The base of a robot in a solvent-laden spray booth has a service opening, and this part seals the flat steel plate that closes it, against up to 0.2 bar from inside and after repeated opening. Measured from the middle of the machined port face, with x level and y up, the face is 144 × 140 mm and the opening 116 × 112 mm, both with 8 mm corners; ten M4 screws pass at (0, ±63), (±65, ±63) and (±65, ±21), and the plate is 143 × 139 mm. The year's need is 400.

Many paint solvents swell common rubbers such as NBR, so I use FKM; ketones and many esters swell it too, so it has still to be tested with the shop's solvents. A flat ring suits two flat faces, and a knife table cuts it from sheet without a tool, which is right for 400 a year.

The sheet is 2 mm thick and is squeezed to 1.6 mm, a fifth of its height, which takes up small unevenness of the plate. The outline follows the plate at 143 × 139 mm, so no rubber stands out until the screws are tightened. Rubber keeps its volume, though: squeezed by 0.4 mm, the 13.5 mm band widens by up to 13.5 × 0.4 / 1.6 = 3.4 mm, about half of it outward. A lip of up to 1.7 mm can then stand past the plate's edge and catch paint, so this edge has to be wiped when the robot is cleaned. The window matches the opening at 116 × 112 mm.

The screw holes are 4.5 mm. Between them and the window 4.75 mm of rubber remains, an unbroken sealing band inside the screws, so air can't escape along the threads. Once they are in, the screws also keep the gasket from shifting.

The part in FreeCAD (millimetres):

```python
"""Access gasket."""

import FreeCAD as App
import Part
from FreeCAD import Vector

RUBBER, GASKET = 2, 1.6  # gaskets as cut and as squeezed
CLEARANCE = {3: 3.4, 4: 4.5, 5: 5.5, 6: 6.6, 8: 9}
BOTTOM = (GASKET - RUBBER) / 2


class Port:
    """A box on the base's drum and the plate that shuts it."""

    def __init__(self, width, height, across, upright):
        self.width = width
        self.height = height
        self.across = across  # screws in a row
        self.upright = upright

    @property
    def bolts(self):
        u, v = self.width / 2 - PORT_EDGE, self.height / 2 - PORT_EDGE
        rows = [(u * (2 * k / (self.across - 1) - 1), s * v) for k in range(self.across) for s in (1, -1)]
        return rows + [(s * u, v * (2 * k / (self.upright - 1) - 1)) for k in range(1, self.upright - 1) for s in (1, -1)]


PORT_R = 8
PORT_EDGE = 7
PORT_RIM = 14
NEAR = Port(144, 173 - 33, 3, 4)


def rounded(width, height, radius):
    """At its free thickness, about the gap from z = 0 to GASKET that squeezes it."""
    slab = Part.makeBox(width, height, RUBBER, Vector(-width / 2, -height / 2, BOTTOM))
    corners = [e for e in slab.Edges if e.BoundBox.ZLength > RUBBER / 2]
    return slab.makeFillet(radius, corners)


def port_window(box):
    return rounded(box.width - 2 * PORT_RIM, box.height - 2 * PORT_RIM, PORT_R)


def port_outline(box):
    holes = [Part.makeCylinder(CLEARANCE[4] / 2, RUBBER + 2, Vector(x, y, BOTTOM - 1)) for x, y in box.bolts]
    return rounded(box.width - 1, box.height - 1, PORT_R).cut(holes)


box = NEAR

result = port_outline(box).cut(port_window(box))
Part.show(result)
```
